A wide display stands in the middle of a car's dashboard, and people will grab it as they climb out. Something must carry it across the cabin. Five a year.

- The part runs along y, on an axis 740 behind the front axle and 940 above the ground.
- At each end it meets a 6 mm aluminium side bracket with its inner face at y = ±620.
- Two upright aluminium plates at y = ±50 sit against it from behind and hold the display. They are cut to suit this part.
- The display's middle is 175 behind the axis and 138 above it.
- Load: 660 N downward at the display, from a grab and the display's own weight in a pothole.
- Free space round the axis: 150 across.
- Hidden, dry, never removed.

The load bends the beam and also twists it, since the display sits 175 mm behind the axis. A round tube suits both. I take 50 x 3 in 6061-T6, sawn to 1,240 so that it fits between the side brackets, and weld it to them.

Taken as simply supported, the middle sees 660 N x 1,240 / 4 = 205 N m. Over 4.9 cm³ that is 42 MPa. It sags 3 mm in that case, and less with the welded ends.

The twist is 116 N m, half to each end. It turns the middle by about a third of a degree, so the display moves roughly another millimetre. That feels firm enough to hold on to.

The tube has no holes: the display's plates are cut to fit against its rear, and are welded in place.

The model, in OpenSCAD:

```openscad
// Dash beam. Z runs along the brief's y; the origin is the middle of the tube's axis.

$fn = 96;

FASCIA_Y = 620;
DASH_BEAM = [50, 3]; // outside diameter, wall
eps = 0.1;

module sleeve(inside, outside, height) {
    difference() {
        cylinder(d = outside, h = height, center = true);
        cylinder(d = inside, h = height + 2 * eps, center = true);
    }
}

module dash_beam() {
    sleeve(DASH_BEAM[0] - 2 * DASH_BEAM[1], DASH_BEAM[0], 2 * FASCIA_Y);
}

dash_beam();
```
